This is the fixed arm of a spraying drone. It carries a motor, a spray nozzle and a landing leg. All radii run from the aircraft's centre.

Hub clamps with 40 mm bores sit at 121 and 158, each with a vertical M4 key bolt. The leg's socket, also bored 40, has vertical M4 bolts at 185 and 203. Motor clamps sit at 626 and 674; a 4 mm pin enters from above at 626. Three motor wires run inside and must come out on top between the outer motor clamp and the nozzle bracket, which starts at 699. The bracket hangs from two vertical M3 screws at 705 and 739, each in a 5 mm sleeve that stands on the lower wall. A push-in plug closes the outer end.

Loads: 65 N of thrust at 650; 93 N m of twist between leg and hub in a drifting landing; 42 N m of bending at 158 in a hard one. 600 a year.

Twist at the key bolts decides the section. Two bolts share 93 N m, so each hole edge takes 46 / 0.039 = 1.2 kN. On a 1 mm wall that is 300 MPa in bearing, against about 400 at yield for 6061-T6. Bending of 42 N m gives about 42 MPa across the holes. A stock 40 × 1 mm tube is therefore enough, sawn to 648 mm from radius 112 to 760 and drilled.

The four key holes go through both walls at a close 4.1 mm, so the leg has little play. The motor's pin hole is in the top wall only. The wires leave by a 14 mm hole at 690, also only on top, which leaves room for a grommet.

The bracket's holes are stepped: 5.2 mm on top lets the sleeve in, and 3.4 mm below lets only the screw through. The screws then pull on the lower wall and don't flatten the tube.

The part in CadQuery (millimetres):

```python
"""Side tube. Origin on its axis at the inner end, 112 from the aircraft's centre; x points outward, z up."""

import cadquery as cq

MOTOR_R = 650
NOZZLE_R = 722
TIP_R = 760
M3_CLEAR = 3.4
M4_CLOSE = 4.1  # for bolts and pins that key a tube against turning
ARM_D = 40
TUBE_WALL = 1
SIDE_TUBE_R = 112
WIRE_HOLE_R, WIRE_HOLE_D = 690, 14
CLAMP_PITCH = 48
MOUNT_PIN_R = MOTOR_R - CLAMP_PITCH / 2
ROOT_ROWS = (121, 158)
LEG_R = 187
LEG_BOLTS_X = (-2, 16)
BRACKET_SCREW_X = 17
CRUSH_HOLE = 5.2
SIDE_TUBE_KEYS = [*ROOT_ROWS, *[LEG_R + x for x in LEG_BOLTS_X]]
root = SIDE_TUBE_R

bracket_screws = [(NOZZLE_R - root + x, 0) for x in (-BRACKET_SCREW_X, BRACKET_SCREW_X)]
keys = [(x - root, 0) for x in SIDE_TUBE_KEYS]

tube = cq.Workplane("YZ").circle(ARM_D / 2).circle(ARM_D / 2 - TUBE_WALL).extrude(TIP_R - root)

# holes in the upper wall only
wire_hole = cq.Workplane("XY").center(WIRE_HOLE_R - root, 0).circle(WIRE_HOLE_D / 2).extrude(ARM_D)
pin_hole = cq.Workplane("XY").center(MOUNT_PIN_R - root, 0).circle(M4_CLOSE / 2).extrude(ARM_D)
crush_holes = cq.Workplane("XY").pushPoints(bracket_screws).circle(CRUSH_HOLE / 2).extrude(ARM_D)

# holes through both walls
screw_holes = cq.Workplane("XY").pushPoints(bracket_screws).circle(M3_CLEAR / 2).extrude(ARM_D, both=True)
key_holes = cq.Workplane("XY").pushPoints(keys).circle(M4_CLOSE / 2).extrude(ARM_D, both=True)

result = tube.cut(wire_hole).cut(pin_hole).cut(screw_holes).cut(crush_holes).cut(key_holes)
```
